This piece closes the belly under a robot vacuum cleaner's right gear arm and keeps the arm's pivot in place. Datum: robot centre on the floor, x right as seen from the front, y rearward, z up; mm.
- Opening: x from 72.2, y -70.8 to -22.7 (-25.7 beyond x 109.8), out to radius 146.8.
- Leave the wheel well free: x 99.5 to 137.5, rearward of y -35.
- Continue the belly: z 10 to radius 127, 13.5 at 142, 24 at 150. A brush turns in a dish about (91.5, -84.5), radius 28 at z 10, its flank rising at 26.6 degrees and rounded with radius 36 into a roof at z 15.3.
- Pivot sleeve: radius 14.2 at x 119, tapering 0.6 degrees inboard, axis y -51, z 30, x 99 to 119. About 2 N hang here when lifted. Outboard, to x 131, the arm (radius 12.8 at the pivot, 14.2 up to x 121) swings down 25 degrees; its underside then reaches z 13.1 at y -35.
- Clear a sensor box, 22.6 x 10.6, at (123, -81), turned 56.6 degrees.
- Chassis bosses with 1.7 pilot holes: (77, -65.4) and (93.5, -27), faces at z 15.8; (134.9, -47.3), at 20.3.
- Encloses electrics; 100,000 a year.

The cover has to disappear into the belly and hold a round sleeve from below. I mould it in flame-retardant PC-ABS, since it closes a space with a motor and leads. The wall is 2.6 mm and follows the belly's flat, its bevel and the brush's dish, with a gap of about 0.35 mm to the opening.

Two ribs, 1.4 mm wide at the top, stand at x 102 and 116, close to the two ends of the sleeve. Their tops are hollowed to the sleeve's radius with 0.12 mm of play, so the arm can swing but not drop. Two newtons hardly load them; their place matters more than their strength.

Three round bosses of 7.2 mm meet those of the chassis. Each has a 2.4 mm hole for a 2.2 mm screw and a 4.9 mm recess, so no screw head stands below the belly to catch on a rug. The front outer corner is cut away round the sensor's box, and the inside is trimmed to clear the swinging arm. Neither is right yet. The cut's draft narrows the gap to the box from 0.25 mm at z 0 to under 0.05 mm at the top of the wall, z 22, where a little shrinkage makes the two touch; the cut must grow by 0.25 mm all round. And at y -35, x 131.5, the belly lies at z 12.1 and the trim, which keeps 0.5 mm off the arm, at z 12.4: the 0.3 mm between them is too thin to mould. From x 119 to 132 the cover's edge must move forward to y -37, where over 2 mm of wall remain.

CAD program (CadQuery, mm):

```python
"""Right side cover."""

import math
import cadquery as cq

DRAFT = 0.6
SEAM = 0.25  # gap to the sensor's box at z 0; the draft narrows it upward
SMALL = (2.2, 1.7, 2.4)
BELLY, FLAT_R, BEVEL_R, BEVEL_Z = 10, 127, 142, 13.5
NOSE_R, REAR_R, RIM_Z = 150, 158.5, 24
DISH_AT, DISH_R, DISH_Z = (91.5, -84.5), 28, 15.3
WELL = ((99.5, -35, 3), (137.5, -35, 6))  # the front corners (x, y, radius)
SIDE_COVER_X, SIDE_COVER_Y, SIDE_COVER_R = 72.5, (-70.5, -23, -26), 146.5
SIDE_COVER_SCREWS = ((77, -65.4, 14), (93.5, -27, 14), (134.9, -47.3, 18.5))
CLIFF_R = 147.5
CLIFF_ANGLE = 56.6
CLIFF_POCKET = (20, 8)
TYRE_D = 68
PIVOT, ARM_X, ARM_LENGTH, DROP = (-51, 30), 119, 54, 25
AXLE = (math.sqrt(ARM_LENGTH**2 - (TYRE_D / 2 - PIVOT[1]) ** 2), TYRE_D / 2 - PIVOT[1])
WHEEL_STAGES = ((0.5, 12, 30), (0.5, 14, 42), (0.6, 14, 44), (0.8, 12, 33))  # module, pinion, wheel
SHIFT = 0.3
CASE_TOP = 12
CASE_WALL = 1.6
ARM_SCREWS = ((16.5, -4.3), (46.5, -12.3), (45, 21), (4, 16.5))
SLEEVE_R = 14.2
SLOPE = math.tan(math.radians(DRAFT))


def shifted(before, corner, after, inset):
    """A corner of an anticlockwise outline, moved inward with its two sides."""
    before, corner, after = cq.Vector(*before), cq.Vector(*corner), cq.Vector(*after)
    a, b = (corner - before).normalized(), (after - corner).normalized()
    at = corner + cq.Vector(-a.y - b.y, a.x + b.x) * (inset / (1 + a.dot(b)))
    return at.x, at.y


def polar(r, angle, about=(0, 0)):
    return about[0] + r * math.cos(math.radians(angle)), about[1] + r * math.sin(math.radians(angle))


def bearing(a, b):
    return math.degrees(math.atan2(b[1] - a[1], b[0] - a[0]))


def belt(plane, circles):
    """The outline of a belt laid anticlockwise round circles (x, y, radius); a negative radius presses it in."""
    normals = [
        bearing(a, b) - math.degrees(math.acos((a[2] - b[2]) / math.dist(a[:2], b[:2])))
        for a, b in zip(circles, circles[1:] + circles[:1])
    ]
    for k, (x, y, r) in enumerate(circles):
        sweep = (normals[k] - normals[k - 1]) % 360 - 360 * (r < 0)
        start, middle, end = [polar(r, normals[k - 1] + sweep * f, (x, y)) for f in (0, 0.5, 1)]
        plane = plane.lineTo(*start) if k else plane.moveTo(*start)
        plane = plane.threePointArc(middle, end)
    return plane.close()


def boss(x, y, d, top, root):
    """A round boss that has its size at its free end."""
    return cq.Solid.makeCone(d / 2 + (top - root) * SLOPE, d / 2, top - root, cq.Vector(x, y, root))


def rib(x0, x1, y0, y1, top, root):
    grow = 2 * (top - root) * SLOPE
    return (
        cq.Workplane("XY", origin=((x0 + x1) / 2, (y0 + y1) / 2, root))
        .rect(x1 - x0 + grow, y1 - y0 + grow)
        .extrude(top - root, taper=DRAFT)
    )


def turned(corners):
    """A section drawn in (r, z), turned about an upright axis."""
    return cq.Workplane("XZ").polyline(corners).close().revolve(360, (0, 0, 0), (0, 1, 0))


def spacing(stage):
    return stage[0] * (stage[1] + stage[2]) / 2


def tip_room(module, teeth, shift):
    """The outside radius of a case round a gear."""
    return module * (teeth / 2 + 1 + shift) + 0.6 + CASE_WALL


def between(a, ra, b, rb, side):
    """The point at ra from a and rb from b."""
    d = math.dist(a, b)
    return polar(ra, bearing(a, b) + side * math.degrees(math.acos((ra * ra + d * d - rb * rb) / (2 * ra * d))), a)


FIRST_PIN = polar(spacing(WHEEL_STAGES[0]), 35)
SECOND_PIN = polar(spacing(WHEEL_STAGES[1]), 25, FIRST_PIN)
THIRD_PIN = between(SECOND_PIN, spacing(WHEEL_STAGES[2]), AXLE, spacing(WHEEL_STAGES[3]), -1)


def belly_z(r):
    return BELLY + (r - FLAT_R) * (BEVEL_Z - BELLY) / (BEVEL_R - FLAT_R)


def dish(inset):
    """The hollow in the belly in which a side brush's arms turn."""
    foot_r, top_r, top = DISH_R + 10 + inset / 2, DISH_R - 10.6 + inset / 4, DISH_Z + inset
    angle = math.atan2(top - 5, foot_r - top_r)
    reach = (36 + inset) * math.tan(angle / 2)
    return (
        cq.Workplane("XZ", origin=(*DISH_AT, 0))
        .moveTo(0, 5)
        .lineTo(foot_r, 5)
        .lineTo(top_r + reach * math.cos(angle), top - reach * math.sin(angle))
        .tangentArcPoint((top_r - reach, top), relative=False)
        .lineTo(0, top)
        .close()
        .revolve(360, (0, 0, 0), (0, 1, 0))
    )


def skin(inset):
    """The chassis at the cover as one solid, inset from its outer faces: bevelled, and dished at the side brush."""
    flat, rear = (FLAT_R, BELLY), (REAR_R, belly_z(REAR_R))
    knee = shifted((0, BELLY), flat, rear, inset)
    edge = shifted(flat, rear, (REAR_R, RIM_Z), inset)
    belly = turned([(0, BELLY + inset), knee, edge, (edge[0], 40), (0, 40)])
    foot = shifted((0, BELLY), (BEVEL_R - 4, BEVEL_Z - 5.25), (NOSE_R, RIM_Z), inset)
    nose = turned([
        (0, foot[1]),
        foot,
        (NOSE_R - min(1.2 * inset, 2.9), RIM_Z + 0.1 * inset),
        (NOSE_R - 0.7 - 0.55 * inset, 81),
        (0, 81),
    ])
    return belly.intersect(nose).cut(dish(inset))


def side_cover_prism(z0, z1):
    front, inner, outer = SIDE_COVER_Y
    height = z1 - z0
    step = (
        cq.Workplane("YZ", origin=(WELL[0][0] + 10, 0, 0))
        .polyline([(outer, z0), (0, z0), (0, z1), (outer - height * SLOPE, z1)])
        .close()
        .extrude(50)
    )
    return (
        cq.Workplane("XY", origin=(0, 0, z0))
        .moveTo(150, inner)
        .lineTo(SIDE_COVER_X + 4, inner)
        .tangentArcPoint((SIDE_COVER_X, inner - 4), relative=False)
        .lineTo(SIDE_COVER_X, front + 2)
        .tangentArcPoint((SIDE_COVER_X + 2, front), relative=False)
        .lineTo(150, front)
        .close()
        .extrude(height, taper=DRAFT)
        .cut(step)
        .intersect(cq.Workplane(obj=boss(0, 0, 2 * (SIDE_COVER_R - height * SLOPE), z1, z0)))
    )


def cliff_box(grow, r=1):
    return (
        cq.Workplane("XY")
        .center(0, -CLIFF_R)
        .rect(CLIFF_POCKET[0] + 2 * grow, CLIFF_POCKET[1] + 2 * grow)
        .extrude(RIM_Z)
        .edges("|Z")
        .fillet(r + grow)
    )


def well():
    (x0, y0, r0), (x1, _, r1) = WELL
    return (
        cq.Workplane("XY", origin=(x0, y0, 0))
        .box(x1 - x0, 57.5, RIM_Z, centered=False)
        .edges("|Z").edges("<Y").edges("<X").fillet(r0)
        .edges("|Z").edges("<Y").edges(">X").fillet(r1)
    )


def saddle(grow, x0, x1):
    """The round seat of the gear arm's sleeve."""
    r = SLEEVE_R + grow
    return cq.Solid.makeCone(r - (x1 - x0) * SLOPE, r, x1 - x0, cq.Vector(x0, *PIVOT), cq.Vector(1, 0, 0))


def arm_outline(plane, grow=0):
    screws = [(*at, 3.2) for at in ARM_SCREWS]
    room = [tip_room(module, teeth, -SHIFT) for module, _, teeth in WHEEL_STAGES]
    circles = [
        (0, 0, 12.8),
        (17.5, -16, -8.5),
        (*THIRD_PIN, room[2]),
        screws[1],
        (*AXLE, room[3]),
        screws[2],
        (*SECOND_PIN, room[1]),
        screws[3],
    ]
    return belt(plane, [(x, y, r + grow) for x, y, r in circles])


def make_side_cover():
    cavity = skin(2.6)
    for x, y, z in SIDE_COVER_SCREWS:
        cavity = cavity.cut(boss(x, y, 7.2, z + 1.8, BELLY))
    for x in (102, 116):  # the ribs close the gear arm's seat from below
        cavity = cavity.cut(rib(x - 0.7, x + 0.7, PIVOT[0] - 10, PIVOT[0] + 10, 20.5, BELLY))
    cover = skin(0).intersect(side_cover_prism(BELLY - 1, RIM_Z)).cut(cavity)

    (x1, y1, z1), _, (x, y, z) = SIDE_COVER_SCREWS
    arm_plane = cq.Workplane("YZ", origin=(ARM_X - 0.4, *PIVOT)).transformed(rotate=(0, 0, -DROP))
    dropped_arm = arm_outline(arm_plane, 0.5).extrude(CASE_TOP + 0.9)
    head_room = RIM_Z - z - 1.8
    cover = (
        cover.cut(dropped_arm)
        .cut(cq.Workplane("XY", origin=(x1 - 6, y1 - 6, z1 + 1.8)).box(9.2, 9.2, RIM_Z - z1 - 1.8, centered=False))
        .cut(cq.Workplane("XY", origin=(x, y, z + 1.8)).circle(5.3 / 2).extrude(head_room))
        .cut(cq.Workplane("XY", origin=(x, y - 2, z + 1.8)).box(8, 4, head_room, centered=False))
        .cut(well())
        .cut(saddle(0.12, 90, ARM_X))
        .cut(cliff_box(1.3 + SEAM).rotate((0, 0, 0), (0, 0, 1), CLIFF_ANGLE))
    )
    for x, y, z in SIDE_COVER_SCREWS:
        cover = cover.cut(boss(x, y, 4.9, z, 0))
        cover = cover.cut(cq.Workplane("XY", origin=(x, y, z - 1)).circle(SMALL[2] / 2).extrude(2.8))
    return cover


result = make_side_cover()
```
